A driverless carrier for diesel engines needs a wall on each side of its chassis, 80 a year, to tie the low load deck to the column and the drive end. With x = 0 at the column's open face and heights from the floor, its inner face meets the deck slab (50 to 101 high, x −420 to 200), a 150 mm square upright (x −412 to −262), a ledge bar (455 to 481 high, x −950 to −412) and a nose floor (50 to 60 high, x −950 to −890), while 25.4 mm square panel posts stand on its top edge at 525. Each wall takes 6.3 kN upward from the drive wheel at x −700 and 6.6 kN m from the overhung engine at x = 0; a battery cabinet hangs outside, and ahead of the column the wall must stay below a line from 500 high at x = 0 to 110 at x = 200.

The wall has to join welded neighbours on its inner face and top edge and carry a cabinet outside, so it is one flat piece of S355, plasma-cut, then drilled and tapped in a jig after welding.

Strength does not set the thickness. At x = 0 the plate is 450 high, and 6.6 kN m gives only 8 MPa in 25.4 mm; towards the toe the deck slab shares the load. That thickness gives the posts a seat of their own width and takes the cabinet's M10 threads without nuts behind.

The front edge follows the permitted line, which makes the plate a gusset between column and deck. Eight M10 threads hold the cabinet; two of them sit low, at the feet of its shelf ribs. Twelve M5 threads take skirt, edge cap, panels, nose and a cable junction. All holes go straight through, so the same plate serves both sides.

The model, in build123d:

```python
"""Side plate, drawn lying flat: x from the column's open face, y the height from the floor, z through the thickness."""

import math
from build123d import *

PLATE_25 = 25.4
UP = (0, 0, 1)
SIDES = (-1, 1)


def polar(radius, angle, centre=(0, 0)):
    return centre[0] + radius * math.cos(math.radians(angle)), centre[1] + radius * math.sin(math.radians(angle))


def grid(xs, ys):
    return [(x, y) for x in xs for y in ys]


GROUND_GAP = 50
TOE_X, TOE_Z, WAIST_Z = 200, 110, 500  # the gusset falls from the waist to its toe
SILL_Z, SILL_REAR = 525, -950  # top and drive end of the side plates
JUNCTION_AT, JUNCTION_PITCH = (-165, 222), 30
JUNCTION_HOLES = [(JUNCTION_AT[0], JUNCTION_AT[1] + s * JUNCTION_PITCH / 2) for s in SIDES]
SILL_HOLES = grid((-340, -90), (513,))
STRIP_HOLES = grid((-111,), (148, 429))
SKIRT_HOLES = [*STRIP_HOLES, (130, 90)]
GUSSET_ANGLE = math.degrees(math.atan2(TOE_Z - WAIST_Z, TOE_X))
GUSSET_MIDDLE = (TOE_X / 2, (TOE_Z + WAIST_Z) / 2)
CAP_PITCH = 340
CAP_LINE = 18
CAP_HOLES = [polar(s * CAP_PITCH / 2, GUSSET_ANGLE, polar(CAP_LINE, GUSSET_ANGLE - 90, GUSSET_MIDDLE)) for s in SIDES]
CABINET_HOLES = grid((-790, -520, -280), (230, 460))
RIB_FOOT_HOLES = [(-520, 85), (-290, 108)]
NOSE_HOLES = grid((-900,), (120, 290, 460))


def outline(points, radius=0, plane=Plane.XY, rounded=lambda corner: True):
    with BuildSketch(plane) as sketch:
        with BuildLine():
            Polyline(*points, close=True)
        make_face()
        if radius:
            fillet([v for v in sketch.vertices() if rounded(v)], radius)
    return sketch.sketch


def holes(places, d, plane=Plane.XY, depth=None):
    with Locations(*[plane.location * Pos(*p) for p in places]):
        Hole(d / 2, depth)


with BuildPart() as plate:
    extrude(outline([(SILL_REAR, GROUND_GAP), (TOE_X, GROUND_GAP), (TOE_X, TOE_Z), (0, WAIST_Z), (0, SILL_Z), (SILL_REAR, SILL_Z)]), PLATE_25, dir=UP)
    holes(CABINET_HOLES + RIB_FOOT_HOLES, 10)
    holes(SKIRT_HOLES + CAP_HOLES + SILL_HOLES + NOSE_HOLES + JUNCTION_HOLES, 5)

result = plate.part
```
